When a scissor lift is fully down, its lowest pair of arms must come to rest on something solid, so that the cylinders can relax. One of these parts stands under each arm.

Datum: the top face of the chassis plate, at the part's centre.
- The plate is 4 mm steel. A 6 mm bulkhead runs crosswise beneath it, through the datum.
- The resting arm is 100 mm wide. Its underside is 169 mm above the datum and rises 5 degrees toward the front.
- Load: 44 kN with the platform laden, or 88 kN if only one arm touches.
- A switch, 28 mm across the corners of its nut, stands 67 mm behind the datum, on a shelf that is welded to this part's rear face.
- Indoor use; 40 needed a year.

This is a short column in pure compression, set down on thousands of times. Square tube in S235, sawn and welded onto a piece of flat bar, does that with no machining.

I choose 60 x 60 x 5. Its section is about 1,036 mm2, so 44 kN gives 42 MPa, and the case of one arm touching gives 85 MPa against a yield of 235. At 154 mm tall it cannot buckle. The 60 mm width stays inside the 100 mm arm and leaves 23 mm to the switch's nut behind.

The upper end is sawn at 5 degrees. A square cut would meet the arm along one edge only and dent both. Centred on the bulkhead, the post passes its load through the thin plate into the wall below, but only the tube's two side walls cross that wall; the front and rear ones have bare plate beneath them. If the tube stood straight on that plate, the load, spread at 1 to 2.5 through its 4 mm and leaving the welds out of account, would enter 26 mm of each side wall, 260 mm2 in all. That would be 169 MPa at 44 kN, but 338 MPa with one arm touching, which is over yield.

So the tube stands on a foot plate of 70 x 70 x 15 in S235, welded under it, and is sawn 15 mm shorter to keep the post's height. Both side walls then bear over their whole width, 520 mm2 allowing for the rounded corners, with 169 MPa at 88 kN, and the bulkhead takes the load on 70 x 6 mm with 210 MPa. The foot plate needs its thickness against bending: about 40 kN stands on either side of the bulkhead, on average 13.5 mm out from its face, and bends the 15 mm with about 205 MPa. It reaches 5 mm beyond the tube all round, as a ledge for the weld, and still leaves 18 mm to the switch's nut, seen from above.

The model, in CadQuery:

```python
"""Rest post, lying along X about its middle. Its foot, with the brief's datum, is at x = -length / 2; +Y is the front."""

import math
import cadquery as cq

ARM_TUBE = (150, 100, 5)
REST_TUBE = (60, 60, 5)
FOOT_PLATE = (70, 70, 15)  # welded under the tube, whose side walls alone cross the bulkhead
TRACK = (150, 60, 8)  # channel on the chassis plate; the arm's pivot lies at half its height
TOP_Z = 660
BULKHEAD_T = 6
FRONT_X = 900
WELL = 300
REST_X = FRONT_X - WELL - BULKHEAD_T / 2
LOWEST = 5
PIVOT_X, PIVOT_Z = -1340, TOP_Z + TRACK[0] / 2


def stowed_arm_z(x):
    """The underside of the first inner arm when it lies on its post."""
    return PIVOT_Z + (x - PIVOT_X) * math.tan(math.radians(LOWEST)) - ARM_TUBE[0] / 2 / math.cos(math.radians(LOWEST))


REST_H = stowed_arm_z(REST_X) - TOP_Z
length = REST_H
end = LOWEST

width, height, wall = REST_TUBE
foot = cq.Workplane("YZ", origin=(-length / 2, 0, 0))
bore = (
    foot.rect(width - 2 * wall, height - 2 * wall)
    .extrude(length + width)
    .edges("|X")
    .fillet(wall)
)
tube = (
    foot.rect(width, height)
    .extrude(length + width)
    .edges("|X")
    .fillet(2 * wall)
    .cut(bore)
)

# the top is mitred to the underside of the stowed arm
slope = width * math.tan(math.radians(end))
mitre = (
    cq.Workplane("XY")
    .polyline([
        (length / 2 - slope, -width),
        (length / 2 + 2 * width, -width),
        (length / 2 + 2 * width, width),
        (length / 2 + slope, width),
    ])
    .close()
    .extrude(height, both=True)
)

# the foot plate takes the place of the tube's lowest 15
plate = foot.rect(*FOOT_PLATE[:2]).extrude(FOOT_PLATE[2])

result = tube.cut(mitre).union(plate)
```
